- Guides the spring that presses one weld needle, and shows the force set. Two per machine, 400 a year.
- Datum: the head body's top face, z up along the needle rod's axis.
- Below: the body has an M14 x 1 thread, 10 mm deep. An M3 set screw in its side, at z -5, can hold the barrel at any angle.
- Inside: a spring of 9.8 mm outside diameter. It stands on a 10 mm washer that rises from z -11 to -5.
- Above: a hand knob with an M16 x 1 inner thread, 24 mm long. Its lower edge travels from z 29 down to z 11, and each turn adds 3.6 N.
- The spring lifts the knob with up to 90 N.
- The user reads the force at the knob's lower edge, near weld spatter.

Everything here is round and threaded, so the barrel is turned from C360 brass, which cuts clean fine threads and does not rust under a user's fingers.

The 10.5 mm bore guides the spring and lets the 10 mm washer rise into it. Outside, an 8 mm foot screws into the body until a 17 mm flange seats on its top. The M16 thread covers only the last 8 mm of the 35 mm above the body. Below it the barrel is 14.6 mm across, so the knob's thread passes over it. With the knob fully up, 5.5 mm of full thread still holds.

Eight turned grooves, 3 mm apart, form the scale: three turns, or about 11 N, from one to the next. The knob's edge reaches only the upper six, from z 26 down to z 11. They run all round, 0.5 mm wide and 0.3 mm deep, because the barrel stops at any angle when its flange seats. Ticks on one side would have to be turned back to the front, which lifts the barrel by up to 1 mm and leaves the force up to 3.6 N below the scale. The grooves read from any side, so the flange stays seated, and the set screw only keeps the barrel from turning with the knob.

The thinnest wall is 1.05 mm, at the undercut above the foot: 90 N / 38 mm² = 2.4 MPa.

The part in build123d (millimetres):

```python
"""Spring barrel."""

from build123d import *

LEAD_IN = 0.5
BARREL_D, BARREL_BORE, BARREL_H, BARREL_FLANGE = 14.6, 10.5, 35, (17, 1.5)
BARREL_FOOT, BARREL_RELIEF, BARREL_THREAD = (14, 8), (12.6, 2), (16, 8)  # M14 x 1 and M16 x 1: diameter, length
GROOVE_Z = range(5, 27, 3)
GROOVE_W = 0.5
GROOVE_DEPTH = 0.3


def outline(corners):
    """A sketch through corners (x, y) or (x, y, radius)."""
    if sum(a[0] * b[1] - a[1] * b[0] for a, b in zip(corners, [*corners[1:], corners[0]])) < 0:
        corners = corners[::-1]
    with BuildSketch() as shape:
        Polygon(*[c[:2] for c in corners], align=None)
        for x, y, radius in (c for c in corners if len(c) == 3):
            fillet(shape.vertices().sort_by_distance((x, y, 0))[0], radius)
    return shape.sketch


def turned(profile):
    """Revolves corners (diameter, z) about the z axis."""
    revolve(Plane.XZ * outline([(d / 2, *rest) for d, *rest in profile]), Axis.Z)


(foot, foot_l), (relief, relief_l), (flange, flange_h), (thread, thread_l) = BARREL_FOOT, BARREL_RELIEF, BARREL_FLANGE, BARREL_THREAD
# The force scale, read at the knob's skirt from any side
groove_d = BARREL_D - 2 * GROOVE_DEPTH
grooves = [corner for z in GROOVE_Z for corner in ((BARREL_D, z), (groove_d, z), (groove_d, z + GROOVE_W), (BARREL_D, z + GROOVE_W))]
with BuildPart() as part:
    turned([(BARREL_BORE, -foot_l), (foot - 2 * LEAD_IN, -foot_l), (foot, LEAD_IN - foot_l), (foot, -relief_l), (relief, -relief_l), (relief, 0),
            (flange, 0), (flange, flange_h), (BARREL_D, flange_h), *grooves, (BARREL_D, BARREL_H - thread_l), (thread, BARREL_H - thread_l),
            (thread, BARREL_H - LEAD_IN), (thread - 2 * LEAD_IN, BARREL_H), (BARREL_BORE, BARREL_H)])

result = part.part
```
